- Bearing for one side of a heavy lid that is opened by hand many times a day, through 87°.
- It sits in the lid's side plate: painted steel, 4 thick, reamed hole of 11.
- The fixed pin is a steel shoulder screw, 8 in diameter. Between the cabinet wall and the pin's head there are 10.7 mm.
- The side plate runs 3 mm from that painted wall and must never scrape it. The lid needs about 1 mm of end play.
- Load: 500 N from a gas strut plus half of a 16 kg lid, 580 N across the pin.
- No grease, as goods lie underneath.
- 600 a year.

No grease and painted steel on both sides call for a plastic that slides dry: acetal. A mould wouldn't pay for 600 a year, so the bush is turned from rod and its bore reamed.

A flange, 18 across and 2 thick, fills the 3 mm gap except for the 1 mm of play. If the lid shifts sideways, acetal meets the wall and the paint stays whole.

The shank is 11.08 in the 11 mm hole, a light press that needs no glue, with a chamfer to start it. It runs past the 4 mm plate, so the bore is 8 long, twice what the plate alone would give. The pressure is then 580 / (8 x 8) = 9 N/mm², modest for slow turning. The 8.2 mm bore keeps about 0.12 mm of play on the pin, as the steel doesn't give and the press closes the bore by about the shank's 0.08 mm. The total length leaves room before the pin's head.

CAD program (CadQuery, mm):

```python
"""Lid bush."""

import cadquery as cq

BAY = 715  # half the opening between the cabinet walls
LID_X = 712
BUSH_D = 11
LID_PLAY = 1

BUSH_FLANGE = BAY - LID_X - LID_PLAY
BUSH_PROFILE = [(4.1, 0), (9, 0), (9, BUSH_FLANGE), (BUSH_D / 2 + 0.04, BUSH_FLANGE), (BUSH_D / 2 + 0.04, 7.5), (BUSH_D / 2 - 0.5, 8), (4.1, 8)]

result = cq.Workplane("XZ").polyline(BUSH_PROFILE).close().revolve(360, (0, 0), (0, 1))
```
